This piece is the tail of a toy hand's thumb. A cam pushes it toward the palm, and the thumb lifts.

All positions are in the thumb's frame, from the middle of its pin: x along the pin, y to the back, z up the thumb.

It mounts on a post whose end face is at y −12.2. The post has a pilot for an ST2.2 screw at (x 0, z 0), with a head 4.2 across, and a locating peg 1.6 across at (−3.8, 1.4). The post supports it up to z 4.

The greased cam is 3 wide. Its shaft runs 35° off the thumb's pin, and its profile is cut for a round follower 4 across, centred at (−4.5, −11.0, −9.75) when the thumb is down. A fixed stop meets the tail on the plane y −15, between z −11 and −15, if the thumb is pushed too far back.

A 10 N push on the thumb's tip puts 55 N on the follower, toward −y. We build 50,000 a year.

The cam pulls the tail away from its post, so the screw holds it and the plate bends at the screw. Post face and stop plane fix the thickness at 2.8 mm. The follower sits aslant of the screw, 10.7 mm away, and the section square to that line runs through the peg's hole as well as the 2.4 hole. It leaves 7.5 mm of width, the ring not counted: 55 N × 10.7 mm over 9.8 mm³ gives 60 MPa. Acetal yields near 65 and slides well on a greased cam, so it suits a short push, though with only some 8% in hand.

The follower is a 4 mm pin with a half-round end. The shaft crosses at 35° and the thumb swings, and a ball touches the cam properly at every angle.

The front face is left flat toward the tip of the tail, where it meets the stop. A 1.75 hole on the peg keeps the tail from turning about its screw. A ring 0.8 high surrounds the screw's head. Outline corners have 3 mm radii. The piece is moulded, parted on the face that carries the follower.

The part in build123d (millimetres):

```python
"""Thumb crank. The thumb's tail: a nose toward the cam, and a flat that meets the palm's stop."""

from build123d import *

SCREW_HOLE = 2.4
THUMB = (39, 81, 35, 20)
CRANK_FACE, CRANK_THICK, CRANK_PEG_AT, CRANK_PEG = -12.2, 2.8, (-3.8, 1.4), 1.6
CRANK_NOSE_X, CRANK_NOSE = 27.9, 4
CAM_Z = 73
CAM_BASE = 10


def station(x, z, splay, *_):
    """Frame of a knuckle: X along its pin, Z along the digit."""
    return Pos(x, 0, z) * Rot(0, splay, 0)


def spot(place, x, y, z):
    return (place * Pos(x, y, z)).position


def level(y):
    """Sketch plane at y, with the thumb's x and z; it faces the palm."""
    return Plane.XZ.offset(-y)


THUMB_PLACE = station(*THUMB) * Rot(THUMB[3], 0, 0)
NOSE_AT = spot(THUMB_PLACE.inverse(), CRANK_NOSE_X, -(CAM_BASE + CRANK_NOSE) / 2, CAM_Z)


def peg(start, end, d, d_end=None):
    """A round pin or cone between two points."""
    way = Vector(end) - Vector(start)
    if d_end is None:
        return Solid.make_cylinder(d / 2, way.length, Plane(start, z_dir=way))
    return Solid.make_cone(d / 2, d_end / 2, way.length, Plane(start, z_dir=way))


def drilling(plane, at, d, start, end):
    return peg(plane.from_local_coords((*at, start)), plane.from_local_coords((*at, end)), d)


front = CRANK_FACE - CRANK_THICK
with BuildPart() as crank:
    with BuildSketch(level(CRANK_FACE)) as outline:
        Polygon((4.4, 5), (-5.8, 4), (-5.8, -3.5), (-10.5, -8.5), (-1.5, -16), (3, -11), (5, -2), align=None)
        fillet(outline.vertices(), 3)
    extrude(amount=CRANK_THICK)
    with BuildSketch(level(front)):
        Circle(4)
        Circle(2.8, mode=Mode.SUBTRACT)
    extrude(amount=0.8)
    add(peg((NOSE_AT.X, CRANK_FACE - 1, NOSE_AT.Z), NOSE_AT, CRANK_NOSE))
    add(Pos(NOSE_AT) * Rot(-90, 0, 0) * Solid.make_sphere(CRANK_NOSE / 2, angle1=0))
    add([drilling(level(front), (0, 0), SCREW_HOLE, -3, 2), drilling(level(front), CRANK_PEG_AT, CRANK_PEG + 0.15, -3, 2)], mode=Mode.SUBTRACT)

result = crank.part
```
